People will be standing next to this drone, so each of its four round propeller guards needs something soft on the outside that reaches a wall or a person first.

Radii are from the guard's axis, in millimetres.
- The guard offers seven upright ribs, 0.7 to 1.2 wide, at radius 42.6 to 42.9, and a hoop at radius 43.7 to stand on.
- From the hoop to the plate above there is 24 of height.
- Two upright posts stand out to radius 44.3.
- The hard plates above and below reach radius 44, and 45.5 at the posts. The upper one is a single piece over all four guards; it goes on last, with sixteen screws.
- The next guard's axis is 94.2 away and carries the same piece.
- Mounting sleeves on the frame's spine come in to radius 45.9 in places.
- Knocks of 50 N; it must come off by hand for repairs.
- 8,000 a year, as light as possible.

Closed-cell EVA foam is soft, light and takes up no water. The piece is a plain closed ring that holds by its own stretch: its 85 mm bore is 0.1 to 0.4 mm a side smaller than the ribs, so it needs no glue. Being closed, it can't come off while the upper plate is on; once that plate's sixteen screws are out and it is lifted away, the ring peels off upward by hand.

The outside radius is 47.1 mm, where two neighbours just touch. That puts foam 3.1 mm beyond the plates and 1.6 mm beyond them at the posts. The posts press in from inside and the sleeves from outside; the 4.6 mm wall gives way to both. At 23 mm high it leaves 1 mm under the upper plate.

The outside is hollowed by 0.9 mm at mid height. This saves about 14% of the foam and leaves the full radius at the edges, next to the hard plates. Each ring is 25.7 cm³, or 3.9 g at 0.15 g/cm³. It is pressed and foamed in a mould with two side halves, so the waist doesn't catch.

The model, in CadQuery:

```python
"""Foam band. A closed ring with a slight waist, drawn unsqueezed: the ring posts press into it from inside, the spine's sleeves from outside."""

import cadquery as cq

FOAM_H = 23
FOAM_R, FOAM_WAIST = 47.1, 0.9  # at its edges, where it just meets its neighbour; how far the middle lies in
FOAM_BORE = 85  # a little under the duct's ribs, so that the ring holds by its stretch

inside = FOAM_BORE / 2
band = (
    cq.Workplane("XZ")
    .moveTo(FOAM_R, FOAM_H)
    .lineTo(inside, FOAM_H)
    .lineTo(inside, 0)
    .lineTo(FOAM_R, 0)
    .threePointArc((FOAM_R - FOAM_WAIST, FOAM_H / 2), (FOAM_R, FOAM_H))
    .close()
    .revolve(360, (0, 0, 0), (0, 1, 0))
)

result = band
```
